Three removable plates close the hull of a tracked firefighting robot. This part is the frame they seal on; 100 a year.
- Datum: top of the middle plate, z = 0. Plate tops fold at x -162 and 148; the front falls 10°, the rear 19.5°, running 363 and 230 mm past the folds. Width 504.
- Plates are 6 mm thick, on foam squeezed to 2 mm.
- M6 plate screws at ±y, measured along each slope from its fold. Front: -351, -182, -13 at 240; -342 at 120; -13 at 90. Middle (x): -149, -7, 135 at 240; -149, 135 at 90. Rear: 14, 116, 218 at 240; 14, 218 at 90.
- Steel hull walls stand underneath, outer faces at y ±234.
- Trays of 270 × 216 (x -340) and 100 × 410 (x 242) pass through, as do two batteries 164 wide with 225 mm bars, at (-9, ±130).
- Rain and hose water stay out.

The seal must not cross a joint, so I make the whole frame from one plate of S235, laser cut and creased twice to follow the folds. Mild steel bends well and welds to the hull walls.

It is 8 mm thick. That gives an M6 screw 8 mm of thread, and a 16 mm screw through 6 mm of plate and 2 mm of foam ends flush below. The inside bend radius is 12 mm, one and a half thicknesses.

Three openings, each 428 mm wide, let the contents through. The batteries reach y 212, so 2 mm remains at each side and a 38 mm land is left for the foam. The middle opening is 232 mm long for the 225 mm bars. The front one is 290 and the rear 152 mm long, measured on their slopes.

The side screws at y 240 lie outside the walls, so water that creeps down their threads stays out of the hull. Most of those nearer the middle open into it and need sealing.

The model, in build123d:

```python
"""Hull rim. The top of the middle plate, the brief's z = 0, lies at z = 393 here."""

from math import radians, tan
from build123d import *

SIDES = (-1, 1)  # left, right


def mirrored(points):
    """Each point on the left and on the right of the x axis."""
    return [(x, side * y) for x, y in points for side in SIDES]


DECK_Z, DECK_HALF, DECK_T = 393, 252, 6
FRONT_CREASE, REAR_CREASE = -162, 148
FRONT_SLOPE, REAR_SLOPE = 10, 19.5
FRONT_LENGTH, REAR_LENGTH = 363, 230
DECK_SEAM = 1.2  # each plate ends this far from a crease
GASKET_GAP = 2
RIM_T, RIM_BEND = 8, 12
RIM_TOP = DECK_T + GASKET_GAP
RIM_UNDER = RIM_TOP + RIM_T
FRONT = Pos(FRONT_CREASE, 0, DECK_Z) * Rot(0, -FRONT_SLOPE, 0)  # the top faces of the three deck plates
MIDDLE = Pos(0, 0, DECK_Z)
REAR = Pos(REAR_CREASE, 0, DECK_Z) * Rot(0, REAR_SLOPE, 0)
SCREW_Y, CROSS_SCREW_Y, HATCH_HALF = 240, 90, 214
DECKS = {  # place, ends, hatch in the rim under it, screws
    "front": (FRONT, (-FRONT_LENGTH, -DECK_SEAM), (-328, -38), mirrored([(-351, SCREW_Y), (-182, SCREW_Y), (-13, SCREW_Y), (-342, 120), (-13, CROSS_SCREW_Y)])),
    "middle": (MIDDLE, (FRONT_CREASE + DECK_SEAM, REAR_CREASE - DECK_SEAM), (-122, 110), mirrored([(-149, SCREW_Y), (-7, SCREW_Y), (135, SCREW_Y), (-149, CROSS_SCREW_Y), (135, CROSS_SCREW_Y)])),
    "rear": (REAR, (DECK_SEAM, REAR_LENGTH), (40, 192), mirrored([(14, SCREW_Y), (116, SCREW_Y), (218, SCREW_Y), (218, CROSS_SCREW_Y), (14, CROSS_SCREW_Y)])),
}


def outline(points):
    """A closed sketch through points (u, v) or (u, v, corner): a positive corner is a radius, a negative one a chamfer."""
    with BuildSketch() as sketch:
        with BuildLine():
            Polyline([point[:2] for point in points], close=True)
        make_face()
        for u, v, *corner in points:
            if corner:
                vertex = sketch.vertices().sort_by_distance((u, v, 0))[0]
                fillet(vertex, corner[0]) if corner[0] > 0 else chamfer(vertex, -corner[0])
    return sketch.sketch


def drilled(d, depth):
    """Holes that go down from the current places."""
    Cylinder(d / 2, depth, align=(Align.CENTER, Align.CENTER, Align.MAX), mode=Mode.SUBTRACT)


def deck_line(depth, radius):
    """The deck's side view, depth under its top: front end, both creases, rear end."""
    front, rear = (FRONT * Pos(-FRONT_LENGTH, 0, -depth)).position, (REAR * Pos(REAR_LENGTH, 0, -depth)).position
    return [(front.X, front.Z), (FRONT_CREASE + depth * tan(radians(FRONT_SLOPE / 2)), DECK_Z - depth, radius),
            (REAR_CREASE - depth * tan(radians(REAR_SLOPE / 2)), DECK_Z - depth, radius), (rear.X, rear.Z)]


def hatch(name):
    start, end = DECKS[name][2]
    with BuildSketch() as sketch:
        with Locations(((start + end) / 2, 0)):
            RectangleRounded(end - start, 2 * HATCH_HALF, 8)
    return sketch.sketch


with BuildPart() as rim:
    extrude(Plane.XZ * outline(deck_line(RIM_TOP, RIM_BEND + RIM_T) + deck_line(RIM_UNDER, RIM_BEND)[::-1]), DECK_HALF, both=True)
    for name, (place, _, _, screws) in DECKS.items():
        extrude(place * hatch(name), -2 * RIM_UNDER, mode=Mode.SUBTRACT)
        with Locations(place), Locations(screws):
            drilled(6, 2 * RIM_UNDER)

result = rim.part
```
